A small servo motor drives a robot's wrist through a toothed belt, and this part fixes the motor to the forearm and lets the belt be tightened. The motor is 28 mm across, with a 14 mm pilot and four M2.5 threads on a 22 mm circle, at 45° to the belt's line. From the motor's axis, with x along the belt and away from the driven pulley: the forearm has two M3 threads at x ±7, y -21 in a flat face level with the motor's. The motor passes through an opening beside them, 30 mm wide with round ends at x -17 and 15, and must be able to move 1.5 mm either way along x. The belt pulls about 15 N at peak torque, besides its tension. Needed: 1,000 a year, indoors.

Motor face and forearm face lie in one plane, so a flat plate does the job with no bends. I cut it by laser from 2 mm DC01 steel and zinc plate it. Steel this thin is stiff enough for a pull of some tens of newtons and takes up little of the shaft's length.

A 29 mm disc covers the motor's face, and a tail 26 mm wide runs down to the two M3 screws. The 14.2 mm hole centres the motor on its pilot, so the four M2.5 screws only clamp.

The tail's holes are slots along the belt, 3.4 mm wide with 3 mm of travel. The slots allow the 1.5 mm either way, but an opening that ends at x 15 does not: the motor's radius is 14 mm, so it would stop after 1 mm on the tightening side, 0.5 mm short. I therefore ask the forearm's designer to lengthen the opening by 1 mm, to x 16. At full travel the motor reaches x 15.5, which leaves it 0.5 mm clear, and the plate fits the longer opening as it is. With two slots side by side, the motor slides without turning, and the flat face under the tail keeps its shaft square to the belt.

The model, in build123d:

```python
"""J5 motor plate."""

from typing import NamedTuple
from build123d import *

CLEAR = {2.5: 2.9, 3: 3.4, 4: 4.5, 5: 5.5, 6: 6.6}


def grid(at, dx, dy):
    return [at * Pos(x, y) for x in sorted({-dx / 2, dx / 2}) for y in sorted({-dy / 2, dy / 2})]


class Servo(NamedTuple):
    """Round AC servo with brake and absolute encoder: its face on z = 0, the shaft along +z."""
    d: float
    length: float
    pilot: float
    pcd: float
    screw: float
    shaft: float
    shaft_l: float
    belt_z: float
    pulley_hub: float


SERVO_30 = Servo(d=28, length=68, pilot=14, pcd=22, screw=2.5, shaft=5, shaft_l=14, belt_z=11, pulley_hub=4.4)
TAKE_UP = 3
SHEET = 2
J5_PLATE_SLOTS, J5_PLATE_TAIL = grid(Pos(0, -21), 14, 0), 27
servo = SERVO_30
box = (-13, 13, -J5_PLATE_TAIL + 1, 0)
corner = 4
slots = J5_PLATE_SLOTS
screw = 3
thickness = SHEET

x0, x1, y0, y1 = box
with BuildPart() as piece:
    with BuildSketch():
        with Locations(((x0 + x1) / 2, (y0 + y1) / 2)):
            RectangleRounded(x1 - x0, y1 - y0, corner)
        Circle(servo.d / 2 + 0.5)
        Circle(servo.pilot / 2 + 0.1, mode=Mode.SUBTRACT)
        with PolarLocations(servo.pcd / 2, 4, 45):
            Circle(CLEAR[servo.screw] / 2, mode=Mode.SUBTRACT)
        with Locations(*slots):
            SlotCenterToCenter(TAKE_UP, CLEAR[screw], mode=Mode.SUBTRACT)
    extrude(amount=thickness)

result = piece.part
```
